- Keeps the nose of a survey aircraft's round body in shape and holds up the front of the camera deck.
- Datum: the body's axis and the frame's rear face. The skin's inner radius is 99.2 mm there and shrinks by 0.24 mm for each millimetre forward.
- The deck is 4 mm thick. Its edge butts against the rear face, 33 to 37 mm below the axis.
- A 110 mm wide tongue of the deck carries on forward through the frame, with battery leads and an air hose above it.
- From 52 mm above the axis upward, the skin is a cover that lifts off.
- At the top, a block 16 mm wide and about 11 mm deep at the frame sits against the rear face and takes a cover screw.
- The deck's front end brings 75 N in a hard landing.
- 60 a year.

Everything here asks for an open ring with a broad flat face. It is laser-cut from 6 mm birch plywood, which glues well and needs no tool.

A laser cuts square edges, but the skin tapers. I size the ring for its smaller front edge, at a radius of 97.5 mm. That leaves 0.2 mm at the front and about 1.6 mm at the rear, which glue fills up to the cover's edge. Under the cover the gap stays dry, or the cover would not lift off.

The inner radius is 79 mm. The rim is then 18 mm wide and backs the 11 mm screw block, all but its top millimetre. At deck height the opening is 140 mm wide, so the 110 mm tongue passes with 15 mm to spare each side.

The deck's edge meets the rim over about 20 mm at each side. The glue carries 75 / (2 × 20 × 4) = 0.5 MPa.

The part in build123d (millimetres):

```python
"""Nose frame. x forward, y left, z up; the body's axis lies at z = -33 and the rear face at x = -3."""

import math
from functools import cache
from build123d import *

BOND = 0.09  # each piece's share of a glue line
GAP = 0.2  # frames to the skins, and tubes to their holes
BED = 2 * BOND  # ribs, blocks and plates on the inside of a skin
POD_SKIN = 2
POD_R = 128
POD_Z = -33
NOSE_X = 800
NOSE_L = 420
POD_REAR = ((-285, 86, -154, 40, 1.25), (-205, 103, -159, 41, 1.18), (-130, 114, -161, 46, 1.07), (-55, 122, -161, 59, 0.94),
            (20, 126, -161, 79, 0.81), (100, 127.6, -161, 92, 0.73), (180, POD_R, POD_Z - POD_R, POD_Z + POD_R, math.sqrt(0.5)))
ROUND_X = POD_REAR[-1][0]
PLATE = 9
FRAME = 6
FRAME_RIM = 18
BAY_FRAME_X = (190, 490, 790)
NOSE_FRAME_X = 1060
SHOULDER_Y = 74
TENON_Y = 94
TENON = 28
LEG_Z = -140
FLOOR_W, FLOOR_T = 120, 4
FLOOR_Z = LEG_Z + PLATE + FLOOR_T
KEEL, KEEL_X = (16, 4), (-125, 715)  # backs the seam of the halves
FORE = (1, 0, 0)
OUT = (0, 1, 0)
IN = (0, -1, 0)
SIDES = (1, -1)


def cut_through(solid, plane):
    """The section of a solid, in the plane's own coordinates."""
    return plane.to_local_coords(solid.intersect(Face.make_rect(6000, 6000, plane)).faces()[0])


def nose_point(turn, inset=0):
    """x and radius on the elliptical nose."""
    normal = Vector(POD_R * math.sin(turn), NOSE_L * math.cos(turn)).normalized()
    return Vector(NOSE_X + NOSE_L * math.sin(turn), POD_R * math.cos(turn)) - normal * inset


@cache
def pod_front(inset=0, arc=180, start=ROUND_X):
    """The round part of the pod, from its keel round the left side."""
    with BuildPart() as front:
        with BuildSketch(Plane((0, 0, POD_Z), FORE, OUT)):
            with BuildLine():
                nose = Spline(*(nose_point(k * math.pi / 32, inset) for k in range(17)), tangents=(FORE, IN))
                Polyline(nose @ 1, (start, 0), (start, POD_R - inset), nose @ 0)
            make_face()
        revolve(axis=Axis((0, 0, POD_Z), FORE), revolution_arc=arc)
    return front.solid()


def pod_section(x, half, bottom, top, fullness, inset):
    low, side, high = Vector(x, 0, bottom + inset), Vector(x, half - inset, (bottom + top) / 2), Vector(x, 0, top - inset)
    return Wire([Edge.make_bezier(low, (x, side.Y, low.Z), side, weights=[1, fullness, 1]),
                 Edge.make_bezier(side, (x, side.Y, high.Z), high, weights=[1, fullness, 1]), Edge.make_line(high, low)])


@cache
def pod_body(inset=0):
    """The left half of the pod, or the room inside it."""
    with BuildPart() as body:
        add(Solid.make_loft([pod_section(*row, inset) for row in POD_REAR]))
        add(pod_front(inset))
    return body.solid()


def pod_outline(plane, inset=POD_SKIN + GAP):
    """The whole width of the pod's room on a plane whose first axis runs across it."""
    with BuildSketch() as outline:
        add(cut_through(pod_body(inset), plane))
        mirror(about=Plane.YZ)
    return outline.sketch


KEEL_Z = POD_Z - POD_R + POD_SKIN + 0.5
x = NOSE_FRAME_X
top = None
tenons = False
web = 0

plane = Plane.YZ.offset(x + math.copysign(FRAME / 2, x - BAY_FRAME_X[1]))
with BuildPart() as frame:
    with BuildSketch(Plane.YZ):
        add(pod_outline(plane))
        add(pod_outline(plane, POD_SKIN + FRAME_RIM), mode=Mode.SUBTRACT)
        if web:
            with Locations((0, LEG_Z)):
                Rectangle(2 * POD_R, web, align=(Align.CENTER, Align.MIN))
        if x < NOSE_X:
            with Locations((0, FLOOR_Z - FLOOR_T)):
                Rectangle(FLOOR_W, 40, align=(Align.CENTER, Align.MAX))
                Rectangle(FLOOR_W + 1, FLOOR_T + 2 * BED if web else 60, align=(Align.CENTER, Align.MIN), mode=Mode.SUBTRACT)
            for side in SIDES * tenons:
                Polygon(*((side * SHOULDER_Y, top), (side * POD_R, top + SHOULDER_Y - POD_R), (side * POD_R, top))[::side], align=None)
            add(pod_outline(plane), mode=Mode.INTERSECT)
        if KEEL_X[0] < x < KEEL_X[1]:
            with Locations((0, KEEL_Z)):
                Rectangle(KEEL[0] + GAP, 2 * KEEL[1] + GAP, mode=Mode.SUBTRACT)
        if top is not None:
            with Locations((0, top)):
                Rectangle(3 * POD_R, POD_R, align=(Align.CENTER, Align.MIN), mode=Mode.SUBTRACT)
        if tenons:
            with Locations((TENON_Y, top), (-TENON_Y, top)):
                Rectangle(TENON, PLATE - 0.5, align=(Align.CENTER, Align.MIN))
    extrude(amount=FRAME / 2, both=True)

result = frame.part
```
